The wooden facing board on the front of our coffee kiosk shows its raw edge all round, and bags and trolleys will knock it. Design the edging that covers and protects it.

The board is 380 mm wide, 1215 mm high and 18 mm thick, and all four corners have a 55 mm radius. A round order unit, about 400 mm across, stands in front of the middle of the top edge and hides it from view. Light shines out from behind the board, so the edging mustn't reach past its rear face. Apart from those knocks it carries no load.

It gets wiped with household cleaner every day. We need 100 a year, and it should look like metal.

A metal look, knocks and daily wiping suit anodised aluminium. 5052-H32 rolls round a 55 mm radius without cracking. At 1.52 mm the strip is stiff enough once it is bonded along its whole length, and it adds only 3 mm to the board's width and height.

It is a plain strip, 18 mm wide like the board is thick, so it covers the edge and leaves the light free. Its length is the board's outline, about 3.1 m. That is longer than a common 3 by 1.5 m sheet, so the strips are cut from it at a slant: at 17° each spans 2.97 by 0.92 m. Laser cutting and four rolled corners need no special tool.

One strip has one joint. It lies in the middle of the top edge, behind the order unit, where nobody sees it. The joint stays open by 1 mm, which takes up the tolerance of the rolled length; the bond holds both ends, so no weld has to be dressed before anodising.

The part in build123d (millimetres):

```python
"""Edging of the facing board. x runs from the board's middle, y is the height above the floor, z runs from the board's rear face to its front."""

from build123d import *

COLUMN_WIDTH = 380
COLUMN_Z = (170, 1385)
COLUMN_R = 55
COLUMN_THICK = 18
TRIM = 1.52
CUT = Mode.SUBTRACT


def outline(points, on=Plane.XY):
    """A polygon; a third number rounds that corner."""
    with BuildSketch(on) as sketch:
        corners = [p[:2] for p in points]
        turning = sum(a[0] * b[1] - a[1] * b[0] for a, b in zip(corners, corners[1:] + corners[:1]))
        Polygon(*(corners if turning > 0 else corners[::-1]), align=None)
        for x, y, r in (p for p in points if len(p) > 2 and p[2]):
            fillet(sketch.vertices().sort_by_distance((x, y, 0))[0], r)
    return sketch.sketch


def prism(points, z0, z1, on=Plane.XY, mode=Mode.ADD):
    extrude(outline(points, on.offset(min(z0, z1))), abs(z1 - z0), dir=on.z_dir, mode=mode)


def block(xs, ys, zs, r=0, on=Plane.XY, mode=Mode.ADD):
    """A box between two values on each axis, with its upright edges rounded."""
    prism([(xs[0], ys[0], r), (xs[1], ys[0], r), (xs[1], ys[1], r), (xs[0], ys[1], r)], *zs, on, mode)


def span(size, middle=0):
    return middle - size / 2, middle + size / 2


def column_outline(grow, top=COLUMN_Z[1], top_r=COLUMN_R):
    (left, right), low, r = span(COLUMN_WIDTH + 2 * grow), COLUMN_Z[0] - grow, COLUMN_R + grow
    return [(left, low, r), (right, low, r), (right, top, top_r), (left, top, top_r)]


with BuildPart() as band:
    prism(column_outline(TRIM, COLUMN_Z[1] + TRIM, COLUMN_R + TRIM), 0, COLUMN_THICK)
    prism(column_outline(0), 0, COLUMN_THICK, mode=CUT)
    block(span(1), span(10, COLUMN_Z[1]), (0, COLUMN_THICK), mode=CUT)  # open butt joint behind the order unit

result = band.part
```
